- Drives the toothed sector that swings a ball launcher's throwing head.
- Sector: module 1, 87 teeth, 20-degree pressure angle, acetal, 8 mm wide, axis 58 mm away. The ratio is 3 to 1. Total backlash is 0.25 mm, half of it from this gear.
- Stepper shaft: 5 mm, upright. Heights from the sector's underside: round up to −3 mm, then with a flat 2 mm off axis up to +12 mm.
- Torque 0.55 N m, reversing; about half a turn in all.
- It must not creep up the shaft, and should go on without tools.
- Runs dry, indoors, under a cover.
- 4,000 a year.

A ratio of 3 to 1 with 87 teeth gives 29 teeth, and the 58 mm centre distance agrees. At 0.55 N m the tooth force is 0.55 / 0.0145 = 38 N. On 7 mm of face that is about 15 MPa at the root, which unfilled PA6 carries. Nylon on acetal also runs well dry. At 4,000 a year the gear is moulded whole, with no cutting.

The D bore is 0.05 mm tight on the shaft, or 1%, over its top 2 mm only. That grips with about 5 MPa in damp nylon and 14 MPa in dry, so at a friction of 0.25 it takes 30 to 85 N to push the pinion on, which a hand can do. Tight over all 14 mm of its length, the bore would take 200 to 600 N: too much for a hand, and for the stepper's bearings. Below the tight part its round is 5.05 mm wide and clears the shaft, while the flat runs the whole length and carries the torque. The hub stands on the step where the flat begins, which sets the height. A 32 mm flange under the teeth reaches 2.5 mm beneath the sector's tips, so the sector itself keeps the pinion from climbing. No set screw is needed.

The middle is hollowed from above to leave a rim of about 2 mm behind the teeth, a 3 mm web and a 10 mm hub. Even walls shrink evenly and keep the teeth round.

The model, in CadQuery:

```python
"""Pan pinion."""

import math
import cadquery as cq

DRAFT = 1
RIB_DRAFT = 0.6
PUSH = 0.05
PLAY = 0.05  # of the bore below its tight part
GRIP = 2  # length of the tight part, at the hub's top
BEARING_B = 7
BEARING_Z = 117
MOTOR_PLATE = BEARING_Z + BEARING_B
MODULE = 1
PINION_TEETH = 29
GEAR_LOW = 136
GEAR_W = 8
BACKLASH = 0.25
PINION_FLANGE = 32
STEPPER_SHAFT = 5
STEPPER_FLAT = 2
STEPPER_SHOULDER = 9


def sin(angle):
    return math.sin(math.radians(angle))


def cos(angle):
    return math.cos(math.radians(angle))


def tan(angle):
    return math.tan(math.radians(angle))


def polar(r, angle):
    return r * cos(angle), r * sin(angle)


def turned(points):
    """A solid of revolution about z from its (radius, z) profile."""
    return cq.Workplane("XZ").polyline(points).close().revolve(360, (0, 0, 0), (0, 1, 0))


def keyhole(z, d, flat, length):
    """A round bore or shaft along z with a flat at that distance toward +y."""
    beyond = cq.Workplane("XY", origin=(0, flat, z - 1)).box(2 * d, d, length + 2, centered=(True, False, False))
    return cq.Workplane("XY", origin=(0, 0, z)).circle(d / 2).extrude(length).cut(beyond)


def gear_profile(plane, teeth):
    """Involute teeth of 20 degrees, the first of them on +x."""
    pitch = MODULE * teeth / 2
    base, root, tip = pitch * cos(20), pitch - 1.25 * MODULE, pitch + MODULE

    def involute(r):
        return math.degrees(math.sqrt((r / base) ** 2 - 1) - math.acos(base / r))

    def half(r):
        return math.degrees((math.pi * MODULE - BACKLASH) / (4 * pitch)) + involute(pitch) - involute(max(r, base))

    radii = [root, pitch - 0.6 * MODULE, pitch, pitch + 0.5 * MODULE, tip]
    for k in range(teeth):
        rise, fall = ([polar(r, k * 360 / teeth + side * half(r)) for r in radii] for side in (-1, 1))
        plane = plane.lineTo(*rise[0]) if k else plane.moveTo(*rise[0])
        plane = plane.spline(rise[1:], includeCurrent=True)
        plane = plane.lineTo(*fall[-1]).spline(fall[-2::-1], includeCurrent=True)
    return plane.close()


shoulder = GEAR_LOW - MOTOR_PLATE - STEPPER_SHOULDER  # the hub stands on the end of the shaft's flat

gear = gear_profile(cq.Workplane("XY", origin=(0, 0, -0.5)), PINION_TEETH).extrude(GEAR_W - 0.5)
# runs under the sector's teeth, which keep the pinion on
flange = cq.Workplane("XY", origin=(0, 0, -0.5)).circle(PINION_FLANGE / 2).extrude(-1.5)

recess_r = (MODULE * PINION_TEETH - 7) / 2
recess = turned([(0, 1), (recess_r, 1), (recess_r + GEAR_W * tan(DRAFT), 1 + GEAR_W), (0, 1 + GEAR_W)])

hub = turned([
    (0, -shoulder),
    (STEPPER_SHAFT - shoulder * tan(RIB_DRAFT), -shoulder),
    (STEPPER_SHAFT, 0),
    (STEPPER_SHAFT, 1),
    (STEPPER_SHAFT - (GEAR_W + 2) * tan(RIB_DRAFT), GEAR_W + 3),
    (0, GEAR_W + 3),
])

result = (
    gear.union(flange)
    .cut(recess)
    .union(hub)
    .cut(keyhole(-shoulder, STEPPER_SHAFT - PUSH, STEPPER_FLAT, 2 * GEAR_W))
    .cut(keyhole(-shoulder, STEPPER_SHAFT + PLAY, STEPPER_FLAT, shoulder + GEAR_W + 3 - GRIP))  # so that a hand can push it on
)
```
